This is the roof of the cover over the motors on a robot's arm, 300 a year; distances run ahead of or behind the elbow axis. It closes a 2 mm aluminium wall whose outside runs from 462 mm ahead, where it is 195 mm wide, to 107 mm behind, with 250 mm at the widest, and it meets a tower whose flat back, 192 mm wide with 10 mm corners, stands 441 mm ahead and must stay in place when the cover is lifted. Beneath lies a connection panel, 108 mm wide from 130 mm ahead to 94 mm behind, with M4 threads at 120.5 ahead and ±27, 20 ahead and ±46.5, and 86 behind and ±24; its fittings and a conduit stand up between 108 mm ahead and 75 mm behind, within 37 mm of the middle.

The wall is aluminium and the roof is to be welded to it, so I use 5052, which welds well. The roof is flat, so laser cutting gives outline, window and holes in one go without a tool.

At 4 mm it is eight times as stiff as the wall's 2 mm sheet, which keeps it flat across a 250 mm span while the edge is welded. Its outline follows the wall's outside, so it rests on the wall's upper edge.

Toward the tower it is cut back to leave 0.6 mm of air, with short horns reaching 3 mm round the tower's corners. The cover then lifts straight off while the tower stays.

A window 194 × 82 mm with 16 mm corners clears all the fittings and slips over the conduit. It still laps the panel by at least 13 mm on every side, where six 4.5 mm holes take the screws.

CAD program (build123d, mm):

```python
"""Motor cover top."""

import math
from functools import cache
from build123d import *

UP = (0, 0, 1)
CUT = Mode.SUBTRACT
CLEAR = {3: 3.4, 4: 4.5, 5: 5.5, 6: 6.6, 8: 9, 10: 11, 12: 14}  # clearance holes, ISO 273 medium but for M12, which has 13.5 there


def sin(degrees):
    return math.sin(math.radians(degrees))


def cos(degrees):
    return math.cos(math.radians(degrees))


def tan(degrees):
    return math.tan(math.radians(degrees))


def both(*points):
    """Each point and its mirror image across the robot's middle plane."""
    return [(x, side * y, z) for x, y, z in points for side in (1, -1)]


LINK = 600
ARM2_NOSE, ARM2_TAIL = -675, 105
NOSE_R, SIDE_ANGLE = 86, 4
HIP_R, HIP_ANGLE, HIP_FLAT, TAIL_R = 500, 14, 3, 82  # the curves from the widest place to the tail
SHEET, COVER_TOP_T, SHEET_GAP = 2, 4, 0.3
COVER_OUT = SHEET + SHEET_GAP  # the motor cover laps over the tower, so that it lifts off alone
COVER_HORN = 3
TOWER_BACK = -441
TOWER_R = 10
USER_WINDOW = (-114, 80, 82, 16)
USER_PANEL_SCREWS = both((-120.5, 27, 0), (-20, 46.5, 0), (86, 24, 0))


def side_point(x, z, side=1, inset=0):
    """A point on the second arm's straight side, or so far inside it."""
    y = NOSE_R / cos(SIDE_ANGLE) + (x - ARM2_NOSE - NOSE_R) * tan(SIDE_ANGLE)
    return x + inset * sin(SIDE_ANGLE), side * (y - inset * cos(SIDE_ANGLE)), z


TAIL_TURN = 90 + SIDE_ANGLE - HIP_ANGLE
SIDE_START = ARM2_NOSE + NOSE_R * (1 - sin(SIDE_ANGLE))  # where the nose runs into the straight sides
SIDE_END = ARM2_TAIL - TAIL_R * (1 - cos(TAIL_TURN)) - HIP_FLAT * sin(TAIL_TURN) - HIP_R * (sin(SIDE_ANGLE) + cos(TAIL_TURN))
TOWER_SIDE_END = TOWER_BACK - TOWER_R * (1 + sin(SIDE_ANGLE))


def side_plan(end, bends, inset):
    """Round the nose, along the straight sides to x = end, and on through bends: (radius, angle, straight after it)."""
    with BuildSketch() as plan:
        with BuildLine():
            start = side_point(SIDE_START, 0, 1, inset)
            last = Line(start, side_point(end, 0, 1, inset))
            for radius, angle, straight in bends:
                last = JernArc(last @ 1, last % 1, radius - inset, -angle)
                if straight:
                    last = Line(last @ 1, last @ 1 + (last % 1) * straight)
            mirror(about=Plane.XZ)
            Line(last @ 1, ((last @ 1).X, -(last @ 1).Y))
            ThreePointArc(start, (ARM2_NOSE + inset, 0), (start[0], -start[1]))
        make_face()
    return plan.sketch


ARM2_BENDS, TOWER_BENDS = ((HIP_R, HIP_ANGLE, HIP_FLAT), (TAIL_R, TAIL_TURN, 0)), ((TOWER_R, 90 + SIDE_ANGLE, 0),)


@cache
def arm2_plan(inset=0, z=0):
    return Pos(0, 0, z) * side_plan(SIDE_END, ARM2_BENDS, inset)


@cache
def tower_plan(inset=0, z=0):
    return Pos(0, 0, z) * side_plan(TOWER_SIDE_END, TOWER_BENDS, inset)


def rounded_plate(x0, x1, width, corner):
    with BuildSketch() as plate:
        with Locations(((x0 + x1) / 2, 0)):
            RectangleRounded(x1 - x0, width, corner)
    return plate.sketch


with BuildPart() as top:
    with BuildSketch():
        add(arm2_plan(-COVER_OUT))
        with Locations((TOWER_BACK - COVER_HORN, 0)):
            Rectangle(LINK, LINK, align=(Align.MAX, Align.CENTER), mode=CUT)
        add(tower_plan(-2 * SHEET_GAP), mode=CUT)
        add(rounded_plate(*USER_WINDOW), mode=CUT)
        with Locations(*USER_PANEL_SCREWS):
            Circle(CLEAR[4] / 2, mode=CUT)
    extrude(amount=COVER_TOP_T, dir=UP)

result = top.part
```
